Design the cross-slide body of a manual probe positioner: it moves 25.4 mm fore and aft on the foot and guides another 25.4 mm sideways on top. In millimetres from its middle and the foot's top: below, two roller bars of 78 x 8 x 8 have grooved faces 19.8 to each side and tops at 8.6, the left one preloaded sideways, and a 10 long drive nut rises to 12; above, two bars of 99 x 8 x 8 have outer faces 18.8 ahead and behind and undersides at 20.8, with a feed screw 6 behind at 24.8, its bearing block on the right and an end plate on the left. Three clamp screws in the block above, 22.2 apart and 23.8 behind the middle, are tightened from below; a cable pulls 15 N sideways 160 mm ahead, lost motion stays under 5 µm, and 300 are needed yearly.

Both slides meet in one solid block, so no joint between them can give. It is milled from 6061-T6, 78 x 100 x 19.6 mm without its top land, and black anodised; a solid steel block of that size would weigh 1.2 kg. Underneath, the right bar bears on a fixed shoulder. The left bar has 0.3 mm of room behind it, and three M3 set screws, reached through the left side, push it in until the rollers have no play. A groove 10.04 mm wide and 1 mm deep squares the 10 mm drive nut to its screw. On top, a raised land locates the backs of the upper bars. The block is 1 mm longer than these bars, so bearing block and end plate seat on the saddle alone. Two 3.2 mm key holes, 22.2 mm apart, reach all three clamp screws, because the block above can be pushed 11.1 mm to each side.

CAD program (build123d, mm):

```python
"""Saddle."""

from dataclasses import dataclass
from build123d import *

BASE_L, BASE_W, BASE_H = 117, 100, 17.6
GAP = 0.6  # between a bed and its carriage; the inner ways stand on a pad of this height
SADDLE_L, SADDLE_H, SADDLE_CHAMFER = 78, 20.2, 1.5  # a carriage's height counts from its bed
SADDLE_X = 59.4
WEDGE_W = 68
WEDGE_Y = -5.6
XY_TRAVEL = 25.4
WAY_GAP = 1
WAY_SET_BACK = 0.5  # the X and Y inner ways and their covers end short of the bed, so that knob block and end plate seat on the bed alone
WAY_SCREW_HOLD = 4.7
PRELOAD_THREAD = 7
PRELOAD_ROOM = 0.3  # behind the outer way that the preload screws set, so that it can be backed off
KEY_HOLE_D = 3.2  # through base and saddle, to tighten that way once it is preloaded
COVER_T = 0.46
COVER_SCREW = (13.5, 15.3)  # from the ways' ends and the bed's middle
COVER_SCREW_HOLD = 7.6
PLATE_SCREW_HOLD = 5.3
SADDLE_PLATE_SCREW = (30.4, 8.2)
WEDGE_PLATE_SCREW = (24.1, 14)
BLOCK_SCREW_PITCH = 20.4
BLOCK_SCREW_HOLD = 4.6
NUT_W = 7.4
NUT_L = 10
NUT_CLEAR = 0.3
NUT_KEY_W = 3
NUT_SCREWS = (-3.2, -8.1)
NUT_SCREW_HOLD = 4
NUT_TOP, NUT_SEAT_L, NUT_FIT = 12, 32, 0.04  # a close groove in its carriage squares each drive nut to the screw
BACKLASH_NUT_L = 5
NUT_SPRING = dict(wire=0.7, outer=7, active_coils=4, free_length=14, fitted_length=7)  # 17 N, more than the cable pulls
BACKLASH_REACH = NUT_SPRING["fitted_length"] + BACKLASH_NUT_L
SCREWS = {2: (0.4, 2.4, 4.2, 3.8, 1.5), 2.5: (0.45, 2.9, 5, 4.5, 2), 3: (0.5, 3.4, 6, 5.5, 2.5), 4: (0.7, 4.5, 7.5, 7, 3)}
SIDES = (-1, 1)
DOWN = (0, 0, -1)
HANGING = (Align.CENTER, Align.CENTER, Align.MAX)


def facing(point, outward, x_dir=None):
    """A place on a face, with its z pointing out of the work."""
    return Plane(origin=point, x_dir=x_dir, z_dir=outward).location


def lifted(z):
    return Pos(0, 0, z)


def about(size, middle=0):
    return middle - size / 2, middle + size / 2


@dataclass(frozen=True)
class Section:
    """The cross-section of a slide: y across it, z up from its bed."""
    way_face: float  # the grooved face of the inner ways
    way_w: float
    way_h: float
    way_screw: float
    way_holes: float  # from the grooved face
    land_h: float
    channel_floor: float
    ceiling: float
    lead_y: float
    lead_z: float
    nut_w: float  # with the key, if that lies beside the backlash nut
    block_y: float
    block_w: float
    block_z: tuple
    block_screw: tuple

    @property
    def vee_z(self):
        return GAP + self.way_h / 2

    @property
    def way_top(self):
        return GAP + self.way_h

    @property
    def pocket(self):
        return self.way_face + WAY_GAP + self.way_w

    @property
    def way_seats(self):
        return -self.pocket, self.pocket + PRELOAD_ROOM

    @property
    def nut_y(self):
        return self.lead_y - (self.nut_w - NUT_W) / 2

    @property
    def channel_w(self):
        return self.nut_w + 2 * NUT_CLEAR


WIDE = Section(way_face=18.8, way_w=8, way_h=8, way_screw=2.5, way_holes=4, land_h=4, channel_floor=0.6, ceiling=11,
               lead_y=6, lead_z=4.6, nut_w=NUT_W + NUT_KEY_W, block_y=0, block_w=38, block_z=(-5, 13.1), block_screw=(BLOCK_SCREW_PITCH / 2, -1.7))


@dataclass(frozen=True)
class Slide:
    """One axis. Its frame lies on the bed at the knob's end, with x along the travel."""
    frame: Location
    section: Section
    bed_l: float
    bed_holes: tuple  # count and pitch in an inner way
    carriage_l: float
    carriage_holes: tuple
    middle: float  # of the travel
    at: float  # where the carriage stands
    travel: float
    rollers: int
    plate_screw: tuple
    nut_at: float = 0  # from the carriage's middle

    @property
    def carriage(self):
        return self.frame * Pos(self.at, 0, 0)

    @property
    def inner_way_l(self):
        return self.bed_l - (2 * WAY_SET_BACK if self.section is WIDE else 0)

    @property
    def range(self):
        return [round(self.middle + side * self.travel / 2 - self.at, 2) for side in SIDES]

    @property
    def screw_ends(self):
        """The lead screw's shoulder and tip, which the nuts reach at the ends of the travel."""
        near, far = about(self.travel + NUT_L, self.middle + self.nut_at)
        return near - BACKLASH_REACH, far


QUARTER_TURN, TURNED_OVER = Rot(0, 0, 90), Rot(180, 0, 0)
X_BED = lifted(BASE_H)
Y_BED = Pos(0, -BASE_W / 2, SADDLE_H) * QUARTER_TURN  # on the saddle
SADDLE = X_BED * Pos(SADDLE_X, 0, 0)
X_SLIDE = Slide(X_BED, WIDE, BASE_L, (4, 24), SADDLE_L, (3, 25.4), BASE_L / 2, SADDLE_X, XY_TRAVEL, 15, SADDLE_PLATE_SCREW)
Y_SLIDE = Slide(SADDLE * Y_BED, WIDE, BASE_W, (4, 19), WEDGE_W, (3, 22.2), BASE_W / 2, BASE_W / 2 + WEDGE_Y, XY_TRAVEL, 13, WEDGE_PLATE_SCREW)


def row(count, pitch):
    return [(k - (count - 1) / 2) * pitch for k in range(count)]


def inner_ways(slide):
    s = slide.section
    return [Pos(slide.bed_l / 2, side * s.way_face, s.vee_z) * Rot(0, 0, 90 - side * 90) for side in SIDES]


def outer_ways(slide):
    s = slide.section
    return [Pos(0, side * (s.way_face + WAY_GAP), s.vee_z) * Rot(180, 0, 90 - side * 90) for side in SIDES]


def way_holes(section, holes, z):
    return [Pos(x, -section.way_holes, z) for x in row(*holes)]


def bed_way_holes(slide):
    return [way * hole for way in inner_ways(slide) for hole in way_holes(slide.section, slide.bed_holes, -slide.section.way_h / 2)]


def carriage_way_holes(slide):
    return [way * hole for way in outer_ways(slide) for hole in way_holes(slide.section, slide.carriage_holes, -slide.section.way_h / 2)]


def preload_points(slide):
    return [facing((x, slide.section.pocket, slide.section.vee_z), (0, 1, 0)) for x in row(*slide.carriage_holes)]


def key_holes(slide):
    """Under the screws of the preloaded way. The saddle has room for two, and the wedge is pushed to either side to bring its screws over them."""
    count, pitch = slide.carriage_holes
    y = WIDE.way_face + WAY_GAP + WIDE.way_holes
    return [Pos(slide.middle + x, y, 0) for x in row(count if slide is X_SLIDE else count - 1, pitch)]


def end_face(x, side):
    """An end of a bed or carriage: x across it, y up, z out."""
    return facing((x, 0, 0), (side, 0, 0), (0, side, 0))


def carriage_ends(slide):
    return [end_face(side * slide.carriage_l / 2, side) for side in SIDES]


def pair(across, up):
    return [Pos(side * across, up, 0) for side in SIDES]


def plate_holes(slide):
    return [end * hole for end in carriage_ends(slide) for hole in pair(*slide.plate_screw)]


def end_plate_holes(slide):
    return [end_face(slide.bed_l, 1) * hole for hole in pair(*WIDE.block_screw)]


def covers(slide):
    return [Pos(WAY_SET_BACK, 0, WIDE.way_top), Pos(slide.bed_l - WAY_SET_BACK, 0, WIDE.way_top) * Rot(0, 0, 180)]


def cover_holes():
    return [Pos(COVER_SCREW[0], side * COVER_SCREW[1], COVER_T) for side in SIDES]


def bed_cover_holes(slide):
    return [cover * hole * lifted(-COVER_T - WIDE.way_h) for cover in covers(slide) for hole in cover_holes()]


KNOB_END = end_face(0, -1)
NUT_HOLES = [facing((0, y, NUT_TOP), DOWN) for y in NUT_SCREWS]
NUT_SLOT = lifted(WIDE.ceiling) * QUARTER_TURN * TURNED_OVER, NUT_SEAT_L, NUT_L + NUT_FIT, NUT_TOP - WIDE.ceiling


def nut_channel(slide):
    """It runs right through the bed, so that a key reaches the stop screw from the far end."""
    s = slide.section
    return (0, slide.bed_l + s.channel_w), about(s.channel_w, s.nut_y), (s.land_h, s.channel_floor)


def block_holes(section):
    return [KNOB_END * hole for hole in pair(*section.block_screw)]


def slab(x, y, z, at=Location(), mode=Mode.ADD):
    """A box between two values on each axis."""
    with Locations(at * Pos(sum(x) / 2, sum(y) / 2, sum(z) / 2)):
        Box(*(abs(b - a) for a, b in (x, y, z)), mode=mode)


def bore(place, d, depth):
    with Locations(place):
        Cylinder(d / 2, depth, align=HANGING, mode=Mode.SUBTRACT)


def drill(place, d, depth):
    bore(place, d, depth)
    with Locations(place * lifted(-depth)):
        Cone(0, d / 2, 0.3 * d, align=HANGING, mode=Mode.SUBTRACT)


def tap_depths(d, hold):
    """Thread and core hole for a screw that enters by hold."""
    pitch = SCREWS[d][0]
    return hold + 1.5 * pitch, hold + 3.5 * pitch


def tap(place, d, hold):
    thread_depth, core_depth = tap_depths(d, hold)
    bore(place, d, thread_depth)
    drill(place, d - SCREWS[d][0], core_depth)


def slot(place, length, width, depth):
    with BuildSketch(Plane(place), mode=Mode.PRIVATE) as outline:
        SlotOverall(length, width)
    extrude(outline.sketch, amount=-depth, mode=Mode.SUBTRACT)


def bed_features(slide, at):
    """Pad and locating land for the inner ways, the nut's channel, and the knob block's holes."""
    s, length = slide.section, (0, slide.bed_l)
    slab(length, about(2 * s.way_face), (0, GAP), at)
    slab(length, about(2 * (s.way_face - s.way_w)), (0, s.land_h), at)
    slab(*nut_channel(slide), at, Mode.SUBTRACT)
    for hole in bed_way_holes(slide):
        tap(at * hole, s.way_screw, WAY_SCREW_HOLD)
    for hole in block_holes(s):
        tap(at * hole, 2.5, BLOCK_SCREW_HOLD)


def level_bed_features(slide, at):
    """An X or Y bed also has key holes, covers and an end plate."""
    bed_features(slide, at)
    for hole in key_holes(slide):
        bore(at * hole, KEY_HOLE_D, at.position.Z)
    for hole in bed_cover_holes(slide):
        tap(at * hole, 3, COVER_SCREW_HOLD)
    for hole in end_plate_holes(slide):
        tap(at * hole, 2.5, PLATE_SCREW_HOLD)


def carriage_features(slide, at=Location()):
    """Channel and seats for the outer ways, and the end plates' holes."""
    s, length = slide.section, about(slide.carriage_l)
    slab(length, s.way_seats, (0, s.way_top), at, Mode.SUBTRACT)
    slab(length, about(2 * (s.way_face + WAY_GAP)), (0, s.ceiling), at, Mode.SUBTRACT)
    for hole in plate_holes(slide):
        tap(at * hole, 3, PLATE_SCREW_HOLD)


def level_carriage_features(slide, side_at, at=Location()):
    """An X or Y carriage has preload holes in its face at side_at, and its nut in a groove across the channel's roof."""
    carriage_features(slide, at)
    for hole in carriage_way_holes(slide):
        tap(at * hole, WIDE.way_screw, WAY_SCREW_HOLD)
    slot(at * NUT_SLOT[0], *NUT_SLOT[1:])
    wall = side_at - WIDE.pocket
    for place in preload_points(slide):
        bore(at * place * lifted(wall), 3, wall)
        bore(at * place * lifted(wall), SCREWS[3][1], wall - PRELOAD_THREAD)
    for hole in NUT_HOLES:
        tap(at * hole, 2.5, NUT_SCREW_HOLD)


with BuildPart() as saddle:
    slab(about(SADDLE_L), about(BASE_W), (GAP, SADDLE_H))
    chamfer(saddle.edges().filter_by(Axis.Y).group_by(Axis.Z)[-1], SADDLE_CHAMFER)
    level_carriage_features(X_SLIDE, BASE_W / 2)
    level_bed_features(Y_SLIDE, Y_BED)

result = saddle.part
```
